- Closes the rear of a laser head and carries its sockets and switch. It is wired while loose, then screwed on.
- Datum: centre plane, head's underside, rear end of the chassis.
- Opening: y ±30, z 7 to 41.5, top corners R11. A 2 mm foam band round this part is to be squeezed to 1.4 mm.
- Chassis floor, 7 mm thick, has M3 threads in its end at y ±12, z 3.5.
- Three M8 x 1 bodies at z 34: power y -20, data y -4, switch y 20. Threads are 8 mm long, nuts 3 mm thick and 11 mm across flats, inside. The data socket has a flat 3.3 mm from its axis.
- A wire clip is held inside by an M3 screw at y 5, z 19.
- An arm, 13 mm wide on the centre plane, passes 5 mm behind the chassis end, below z 14.5. Its foot runs forward from there, flat under the chassis.
- Cables pull with 5 N.
- 200 a year, dusty rooms.

The panel has two jobs in two layers, milled from one plate of 6061 and anodised. The inner layer is a 3 mm plug that follows the opening at 1.4 mm all round, so the foam on its edge is squeezed by 30 %. The outer layer is a 3 mm flange, 64 mm wide, that laps over the chassis end and takes the two M3 screws. It stays 2 mm clear of the arm behind it and 0.3 mm above the arm's foot. The screw heads reach 6 mm behind the chassis end, but stand 2.75 mm to each side of the arm.

The flange stops at z 23. Above it the wall is only 3 mm thick, so the sockets' 8 mm threads leave ample length for their nuts. Power socket and switch have round 8.2 mm holes. The data socket's hole has a flat, so it cannot turn when a cable is screwed on.

The clip's thread lies where both layers overlap and is 6 mm long.

The model, in build123d:

```python
"""Rear panel."""

from build123d import *

CLEAR = {2.5: 2.7, 3: 3.4, 4: 4.5}
HEAD_W = 70
HEAD_H = 44
HEAD_Z = 27
ROUND = 6
TOP_LEDGE = 1
CREASE = ROUND + TOP_LEDGE
SIDE = HEAD_W / 2
WALL = 5
ROOF = 2.5
ROOF_R = 11
PANEL_T, FLANGE_W, FLANGE_Z, FLANGE_R = 3, 64, (0.3, 23), 4
PANEL_GAP = 1.4
SOCKET_D = 8.2
SOCKET_Y = (-20, -4, 20)
SOCKET_Z = 61
SOCKET_FLAT = 3.3
PANEL_SCREWS = [(y, CREASE / 2) for y in (-12, 12)]
P_CLIP_Y = 5
P_CLIP_Z = 52.5
P_CLIP_REACH = 6.5
P_CLIP_SCREW = (P_CLIP_Y, P_CLIP_Z - P_CLIP_REACH - HEAD_Z)


def moved(places, dx, dy=0):
    return [(x + dx, y + dy, *r) for x, y, *r in places]


def oblong(x0, y0, x1, y1, r=0):
    return [(x0, y0, r), (x1, y0, r), (x1, y1, r), (x0, y1, r)]


def opening(gap):
    """The head's rear opening, less a gap all round."""
    y, low, high = SIDE - WALL - gap, CREASE + gap, HEAD_H - ROOF - gap
    return [(-y, low), (y, low), (y, high, ROOF_R - gap), (-y, high, ROOF_R - gap)]


PLUG = opening(PANEL_GAP)
D_HOLE = [(-SOCKET_D / 2, -SOCKET_D / 2, 4), (SOCKET_D / 2, -SOCKET_D / 2, 4), (SOCKET_D / 2, SOCKET_FLAT + 0.1, 2), (-SOCKET_D / 2, SOCKET_FLAT + 0.1, 2)]
DATA_HOLE = moved(D_HOLE, SOCKET_Y[1], SOCKET_Z - HEAD_Z)
FLANGE = oblong(-FLANGE_W / 2, FLANGE_Z[0], FLANGE_W / 2, FLANGE_Z[1], FLANGE_R)


def profile(corners):
    """A face from its corners (u, v) or (u, v, radius)."""
    with BuildSketch(mode=Mode.PRIVATE) as sketch:
        Polygon(*[c[:2] for c in corners], align=None)
        for u, v, r in [c for c in corners if len(c) > 2 and c[2]]:
            fillet(sketch.vertices().sort_by_distance((u, v, 0))[0], r)
    return sketch.sketch


def prism(corners, plane, amount, mode=Mode.ADD):
    extrude(plane * profile(corners), amount, dir=plane.z_dir, mode=mode)


def holes(places, way, d, depth):
    """Flat-bottomed holes that start at the places and go that way."""
    with Locations(*[Plane(p, z_dir=way) for p in places]):
        Cylinder(d / 2, depth, align=STANDING, mode=Mode.SUBTRACT)


STANDING = (Align.CENTER, Align.CENTER, Align.MIN)
FRONT = (1, 0, 0)
REAR = (-1, 0, 0)

with BuildPart() as part:
    prism(PLUG, Plane.YZ, PANEL_T)
    prism(FLANGE, Plane.YZ, -PANEL_T)
    holes([(0, y, SOCKET_Z - HEAD_Z) for y in SOCKET_Y[::2]], FRONT, SOCKET_D, PANEL_T)
    prism(DATA_HOLE, Plane.YZ, PANEL_T, Mode.SUBTRACT)  # its flat keeps the socket from turning
    holes([(0, y, z) for y, z in PANEL_SCREWS], REAR, CLEAR[3], PANEL_T)
    holes([(PANEL_T, *P_CLIP_SCREW)], REAR, 3, 2 * PANEL_T)

result = part.part
```
